A motor's cable leaves through its flat side, and this cover protects the solder joints and holds the cable. Origin: midway between its two screws, on the motor's side; x points along the motor, away from the cable.

The screws are M2 x 6, 16.6 apart across x, and should enter the motor by 2.5. A circuit board's tongue, 6.6 wide, stands 6.5 out at x = 1.5 to 2.5, with four cores soldered to it. The cable, 6 thick, runs off toward -x, parallel to the side. It carries a rubber bush of 8 mm with a square collar, 8 x 8 x 1, which must be squeezed and must not pull out.

The motor ends at x = 7. Stay within 12 of its side. Dry indoor use, hand pulls on the cable. 2,000 a year for this stage; our other motors use it too.

With other motors sharing the mould, I injection mould it in black PA6-GF30. It parts at the face that lies on the motor, and every inner shape opens toward that face, so the mould needs no slides.

The room over the tongue is 9.2 x 7.8 and 7.5 deep, with 1.5 of roof. Toward the cable it narrows to an arch of 7.2, which squeezes the 8 mm bush by 0.8 once the screws are tight. The bush's collar sits behind the arch and takes the pull. A round nose of R6.2 covers the arch, with 1.7 of wall at the top and 2.5 at the sides.

The screw heads sit in wells whose floor is 3.5 thick, which leaves 2.5 of an M2 x 6 for the motor. Small slots core out the shoulders from below. The cover stands 9 out and ends at x = 6.4, short of the motor's end.

The part in build123d (millimetres):

```python
"""Outlet cover."""

from build123d import *

CLEAR = {2: 2.4, 2.5: 2.7, 3: 3.4, 4: 4.5}
BLEND = 0.8
COVER_SCREWS = 16.6
COVER_W = 23.4
COVER_H = 9
COVER_DRAFT = 1
COVER_FRONT, COVER_BACK, COVER_HEEL, COVER_TOP_W = 7.5, 4.3, 6.4, 11.6
LEDGE_H, LEDGE_W, NOSE_L, NOSE_R, NOSE_AT = 4.3, 19, 2.5, 6.2, 2.7
WELL_L, WELL_W, WELL_FLOOR = 6.6, 5, 3.5
ROOM_FRONT = 5.7
ROOM_BACK = 3.5
ROOM_W = 7.8
ROOM_H = 7.5
BUSH_D = 8
BUSH_SQUEEZE = 0.8
ARCH_R = (BUSH_D - BUSH_SQUEEZE) / 2
CORING_AT, CORING_L, CORING_W = 5.3, 4.6, 1.8


def cover_skin():
    """The outlet cover's outside."""
    nose, half = COVER_FRONT + NOSE_L, COVER_W / 2
    with BuildPart(mode=Mode.PRIVATE) as cover:
        with BuildSketch(Plane.YZ), Locations((0, NOSE_AT)):  # round nose over the cable
            Circle(NOSE_R)
            Rectangle(2 * NOSE_R, NOSE_AT, align=(Align.CENTER, Align.MAX))
        extrude(amount=-nose - 1)
        with BuildSketch():
            Rectangle(2 * nose, COVER_W)
        extrude(amount=COVER_H, taper=COVER_DRAFT, mode=Mode.INTERSECT)
        fillet(cover.faces().sort_by(Axis.X)[0].edges().filter_by_position(Axis.Z, 1, COVER_H), BLEND)
        with BuildSketch():
            Polygon((-COVER_FRONT, -half), (COVER_BACK, -half), (COVER_HEEL, -COVER_TOP_W / 2), (COVER_HEEL, COVER_TOP_W / 2),
                    (COVER_BACK, half), (-COVER_FRONT, half), align=None)
        extrude(amount=COVER_H, taper=COVER_DRAFT)
        with BuildSketch(Plane.YZ):  # ledges and sloping shoulders
            Polygon((LEDGE_W / 2, LEDGE_H), (half, LEDGE_H), (half, COVER_H), (COVER_TOP_W / 2, COVER_H), align=None)
            mirror(about=Plane.YZ)
        extrude(amount=nose, both=True, mode=Mode.SUBTRACT)
        with BuildSketch(Plane.XZ):
            Polygon((COVER_HEEL, LEDGE_H), (COVER_HEEL, COVER_H), (COVER_BACK, COVER_H), align=None)
        extrude(amount=half, both=True, mode=Mode.SUBTRACT)
        with BuildSketch(Plane.XY.offset(COVER_H)), GridLocations(0, COVER_SCREWS, 1, 2):
            SlotOverall(WELL_L, WELL_W)
        extrude(amount=WELL_FLOOR - COVER_H, taper=COVER_DRAFT, mode=Mode.SUBTRACT)
    return cover.part


skin = cover_skin()
with BuildPart() as cover:
    add(skin)
    with GridLocations(0, COVER_SCREWS, 1, 2):
        Hole(CLEAR[2] / 2)
    with BuildSketch(), Locations(((ROOM_BACK - ROOM_FRONT) / 2, 0)):
        RectangleRounded(ROOM_FRONT + ROOM_BACK, ROOM_W, 0.3)
    extrude(amount=ROOM_H, taper=COVER_DRAFT, mode=Mode.SUBTRACT)
    with BuildSketch(), Locations((-CORING_AT, 0)), GridLocations(0, COVER_SCREWS, 1, 2):  # cores out the shoulders
        SlotOverall(CORING_L, CORING_W, rotation=90)
    extrude(amount=WELL_FLOOR, taper=COVER_DRAFT, mode=Mode.SUBTRACT)
    with BuildSketch(Plane.YZ), Locations((0, ARCH_R)):  # an arch that squeezes the strain relief on the jacket
        Circle(ARCH_R)
        Polygon((-ARCH_R, 0), (-ARCH_R - 0.1, -ARCH_R), (ARCH_R + 0.1, -ARCH_R), (ARCH_R, 0), align=None)
    extrude(amount=-COVER_FRONT - NOSE_L, mode=Mode.SUBTRACT)

result = cover.part
```
